This part mounts the lift motor of a robot arm and also places a brake that must run true to the motor's shaft: the brake's disc has only 0.5 mm of radial room. The datum is the motor's axis at the tops of four posts, whose M4 threads lie at x = -6 and 14, y = ±41. The 40 mm motor stands on top, shaft down, with a Ø30 pilot and two M4 screws diagonally on Ø46. The brake's carrier hangs below on two M3 screws at x = -30, y = ±4.5, and has two 3 mm dowels at x = -30, y = ±11. A belt pulls with 40 N and is tensioned by ±2 mm of sliding along x. A small plug socket snaps into a 4 mm hole at x = 8, y = -30. We build 1,000 a year.

Motor and brake must share an axis although the whole unit slides, so one plate locates both. I laser-cut it from 4 mm S235. A laser edge is too coarse for the fits, so the Ø30 H7 bore for the pilot and the two dowel holes, 3.02 wide, are machined in one set-up.

I blacken the plate, because zinc would build up in those fits.

Across the posts the plate is 96 wide, with four slots of 4.5 for the ±2 of travel. A tongue 44 wide runs forward under the motor's flange to x = -33.5 and carries the brake. The M3 screws there have clearance holes of 3.4, so the dowels alone decide the position. The motor's M4 threads use the full 4 mm of steel.

The model, in OpenSCAD:

```openscad
// Lift plate.

$fn = 96;

LEAD_IN = 0.5;
CLEARANCE_3 = 3.4;
CLEARANCE_4 = 4.5;
DOWEL_PLAY = 0.02;
FRAME_40_SIDE = 40;
FRAME_40_PILOT = 30;
FRAME_40_CIRCLE = 46;
FRAME_40_SCREW = 4;
FRAME_40_SCREWS = 2;
TIE_HOLE = 4;
POST_Y = 41;
PLATE_THICK = 4;
SLOT_TRAVEL = 4;
LIFT_SLOTS = [-6, 14];
LIFT_PLATE = [-14, 24, 48];  // front, rear, half width
HANGER_POST = [-33.5, -26.5];  // front, rear
HANGER_DOWEL = 3;
HANGER_X = (HANGER_POST[0] + HANGER_POST[1]) / 2;
HANGER_SCREW_Y = 4.5;
HANGER_DOWEL_Y = 11;
LIFT_SOCKET = [8, -30];
CORNER = 4;
eps = 0.01;

module bolt_circle(count, diameter, start = 0) {
    for (k = [0 : count - 1])
        rotate(start + k * 360 / count)
            translate([diameter / 2, 0])
                children();
}

module both_sides(x, y) {
    for (side = [1, -1])
        translate([x, side * y])
            children();
}

module rounded_plate(front, rear, half) {
    offset(r = CORNER) offset(delta = -CORNER)
        translate([front, -half])
            square([rear - front, 2 * half]);
}

module slot(travel, d) {
    hull()
        for (x = [-travel / 2, travel / 2])
            translate([x, 0])
                circle(d = d);
}

module hole(d) {
    translate([0, 0, -eps])
        cylinder(d = d, h = PLATE_THICK + 2 * eps);
}

// A bored seat from z = 0 downward, with its lead-in.
module seat(d, depth) {
    rotate_extrude()
        polygon([
            [0, eps],
            [d / 2 + LEAD_IN + eps, eps],
            [d / 2, -LEAD_IN],
            [d / 2, -depth - eps],
            [0, -depth - eps]
        ]);
}

// With a tongue under the motor's flange and on to the brake's hanger.
module lift_plate_outline() {
    difference() {
        union() {
            rounded_plate(HANGER_POST[0], 0, FRAME_40_SIDE / 2 + 2);
            rounded_plate(LIFT_PLATE[0], LIFT_PLATE[1], LIFT_PLATE[2]);
        }
        for (x = LIFT_SLOTS)
            both_sides(x, POST_Y)
                slot(SLOT_TRAVEL, CLEARANCE_4);
        translate(LIFT_SOCKET)
            circle(d = TIE_HOLE);
    }
}

difference() {
    linear_extrude(PLATE_THICK)
        lift_plate_outline();
    translate([0, 0, PLATE_THICK])
        seat(FRAME_40_PILOT, PLATE_THICK);
    bolt_circle(FRAME_40_SCREWS, FRAME_40_CIRCLE, -45)
        hole(FRAME_40_SCREW);
    both_sides(HANGER_X, HANGER_SCREW_Y)
        hole(CLEARANCE_3);
    both_sides(HANGER_X, HANGER_DOWEL_Y)
        hole(HANGER_DOWEL + DOWEL_PLAY);
}
```
